- Lower stop for the lifting deck of a 3 t carrier: the deck stands on four of these when it is down.
- Underneath is a 20 mm steel seat with an M8 thread through it, on the pad's axis. Above is the flat underside of a pad in the deck, 80 mm over the seat when lowered. Thin shims may go between.
- Nothing may stand above the pad's top face.
- Worst load 13.7 kN straight down, with the payload off centre.
- A guide's flange comes within 53 mm of the axis on one side.
- The deck lands at 10 mm/s, several times an hour.
- Dry hall. 160 a year.

A plain round post does this, turned from S235 bar, 50 in diameter and 80 high, and faced after parting. The ring left on top has about 1485 mm², so 13.7 kN presses with 9 MPa. Strength is no issue. The diameter gives a steady foot, and stays 28 mm clear of the guide's flange.

One M8 × 90 screw goes down the middle into the seat and finds 19 mm of thread. Its head lies in a 14 mm counterbore, 9 deep, which puts it 1 mm below the face that the deck lands on.

The upper rim has a 2 mm chamfer. Zinc plating protects the pad without a paint film that the deck would crush.

The part in CadQuery (millimetres):

```python
"""Rest pad."""

import cadquery as cq

DECK_Z = 470
DECK_T = 10
UNDER_DECK = DECK_Z - DECK_T
BEAM = (80, 200, 8)
FLOOR_Z = 100
PAD_T = 20
PAD_Z = FLOOR_Z + BEAM[1]
SEAT_Z = PAD_Z + PAD_T
LONG_RIB = (60, 60, 5)
DECK_PAD_Z = UNDER_DECK - LONG_RIB[1]
REST_D = 50
REST_H = DECK_PAD_Z - SEAT_Z
CLEAR = {3: 3.4, 4: 4.5, 5: 5.5, 6: 6.6, 8: 9, 10: 11, 12: 13.5, 16: 17.5, 20: 22, 24: 26}
SINK_D = 14

pad = (
    cq.Workplane("XY")
    .circle(REST_D / 2)
    .extrude(REST_H)
    .faces("<Z")
    .chamfer(1)
    .faces(">Z")
    .chamfer(2)
    .faces(">Z")
    .workplane()
    .cboreHole(CLEAR[8], SINK_D, 9)
    .faces(">Z")
    .edges(cq.selectors.RadiusNthSelector(0))
    .chamfer(0.5)
)

result = pad
```
